We need the fixed axle for a track roller. The roller turns on two sealed ball bearings, 25 x 52 x 15, and an M16 bolt runs through the whole pack and clamps it between the walls of the track frame.

From the roller's middle outward, the pack is: axle, bearing, an 8 mm long spacer with a 25.2 mm bore, a shim of nominally 1 mm, frame. Over both spacers it measures 120 mm. The roller's own shoulders for the outer rings are 73.4 mm apart. The clamping force must not reach the balls.

Loads:
- Bolt tightened to 100 N m, about 31 kN of clamping
- 9.6 kN radially when the laden machine rocks over a crest; if it turns there, up to 7.8 kN falls on one bearing
- The frame's walls support the pack 61 mm from its middle

Mud and water get as far as the spacers. Yearly need: 600.

To keep the bolt's force off the balls, it must pass only through spacers, inner rings and axle. The axle therefore sets the bearings' distance: 120 - 2 x (8 + 15) = 74 mm between its shoulders. The roller's shoulders are 73.4 mm apart, so each outer ring stands 0.3 mm clear.

The part is turned from C45 bar and zinc-plated. The middle is 30 mm in diameter and the seats are 25 mm. The inner rings have 1 mm corners, so they touch those shoulders only from 27 mm outward. That leaves 134 mm², and 31 kN puts 231 MPa on them, below C45's yield point of about 300 MPa.

A 16.5 mm bore takes the bolt. The radial load bends the seats with at most 7.8 kN x 16.5 mm = 129 N m, which gives 104 MPa in the 25 / 16.5 mm section.

Overall length is 119 mm. The ends enter the spacers and centre them, but stop 0.5 mm short of their faces, so the frame clamps the spacers and not the axle. Chamfers of 1 mm help the bearings on.

CAD program (CadQuery, mm):

```python
"""Roller axle."""

import cadquery as cq

ROLLER_W = 110
PLATE = 5
FRAME_W = 132
FRAME_ROOM = FRAME_W - 2 * PLATE
SHIM_T = 1  # on each side of a roller: its pack goes in with twice that play, and shims of 0.3 to 2 are picked to fill the coated frame
ROLLER_PACK = FRAME_ROOM - 2 * SHIM_T
B6205 = (25, 52, 15)

ROLLER_SEAT = ROLLER_W / 2 - 3 - B6205[2]

result = (
    cq.Workplane("XY")
    .cylinder(ROLLER_PACK - 1, B6205[0] / 2)
    .faces("|Z")
    .edges()
    .chamfer(1)
    .union(cq.Workplane("XY").cylinder(2 * ROLLER_SEAT, 30 / 2))
    .faces(">Z")
    .workplane()
    .hole(16.5)
)
```
